Between a robot's last servo and its plastic tool plate there has to be a hub that also runs in a ball bearing. All heights start at the servo's face.

Servo side: a 25-tooth spline, 4.0 mm over the teeth and 3.6 mm at the root, from 1.5 to 3.8 mm, above a 6 mm collar that the hub seats on, M2 thread in the end; the screw's head is 4 mm across. Bearing: 25 x 32 x 4 mm, inner ring from 3.5 to 7.5 mm; only the ring itself may be touched, up to 27.4 mm diameter. Tool plate: seats at 7.5 mm with a 26 mm face, has a 6.8 mm centre recess 1.2 mm deep, M2 screws on an 8 mm square that reach 3 mm in, and two moulded 2 mm pegs, 2.5 mm long, at (9.7, 4) and (−9.7, −4).

It carries 250 g at the plate's face, 21 mm beyond the bearing, and a stall torque of 0.44 N m. Quantity: 3,000 a year.

The bearing seat, its shoulder and the plate's pilot must run true to each other, so they are turned in one chucking, from aluminium 6061-T6. That also gives the spline's teeth a metal to bear on.

A 27.4 mm shoulder, 1 mm thick, stops the inner ring at 3.5 mm. The seat is 25.01 mm across, a light press, and ends level with the ring at 7.5 mm. The press holds the ring against the shoulder. The tool plate's wider face doesn't clamp it, since a ring may be up to 0.12 mm narrower than its 4 mm, but keeps it from coming off without a clip. The payload bends the joint with only 2.45 × 0.021 = 0.05 N m, so one bearing beside the servo's own is enough.

The pegs' holes are 2 mm across. At stall each peg carries 0.44 / 0.021 = 21 N, so the four M2 screws only have to clamp. A 6.6 mm pilot, 1 mm high, centres the plate. The centre screw's head sits in a 4.4 mm well on a 1 mm web and is out of the plate's way.

The part in CadQuery (millimetres):

```python
"""Flange hub."""

from math import cos, radians, sin
import cadquery as cq

HORN_SQUARE, HORN_THREAD, HORN_CLEAR, HORN_WELL = 8, 2, 2.3, 4.4
HORN_SPLINE, HORN_ROOT, HORN_GRIP = 4, 3.6, 0.005
SPLINE_TEETH = 25
COLLAR_Z = 1.5
BROACH_Z, SOCKET_Z, WEB_Z = 3.9, 4.2, 5.2
EDGE = 0.3  # lead-in on turned edges
BEARING_BORE, BEARING_LAND = 25, 27.4
HUB_GRIP = 0.01
HUB_NECK, HUB_PILOT, PILOT_H = 10, 6.6, 1
FLANGE_Z, SEAT_Z, HUB_TOP = 2.5, 3.5, 7.5
FLANGE_PEGS = [(9.7, 4), (-9.7, -4)]
PEG_D = 2


def polar(r, angle):
    return r * cos(radians(angle)), r * sin(radians(angle))


def spline_corners(play=0):
    return [polar((HORN_ROOT if k % 2 else HORN_SPLINE) / 2 + play, k * 180 / SPLINE_TEETH) for k in range(2 * SPLINE_TEETH)]


neck, land, seat, p = HUB_NECK / 2, BEARING_LAND / 2, (BEARING_BORE + HUB_GRIP) / 2, HUB_PILOT / 2
top = HUB_TOP + PILOT_H
profile = [
    (0, COLLAR_Z), (neck - EDGE, COLLAR_Z), (neck, COLLAR_Z + EDGE), (neck, FLANGE_Z),
    (land, FLANGE_Z), (land, SEAT_Z), (seat, SEAT_Z), (seat, HUB_TOP - EDGE), (seat - EDGE, HUB_TOP),
    (p, HUB_TOP), (p, top - EDGE), (p - EDGE, top), (0, top),
]

body = (
    cq.Workplane("XZ")
    .polyline(profile).close()
    .revolve(360, (0, 0, 0), (0, 1, 0))
    .faces(">Z").workplane(origin=(0, 0, top))
    .pushPoints([(0, 0)]).cboreHole(HORN_CLEAR, HORN_WELL, top - WEB_Z)
    .rarray(HORN_SQUARE, HORN_SQUARE, 2, 2).hole(HORN_THREAD)
    .pushPoints(FLANGE_PEGS).hole(PEG_D)
)

socket = cq.Workplane("XY", origin=(0, 0, COLLAR_Z)).circle(HORN_ROOT / 2).extrude(SOCKET_Z - COLLAR_Z)
broach = (
    cq.Workplane("XY", origin=(0, 0, COLLAR_Z))
    .polyline(spline_corners(-HORN_GRIP)).close()
    .extrude(BROACH_Z - COLLAR_Z)
)

result = body.cut(socket).cut(broach)
```
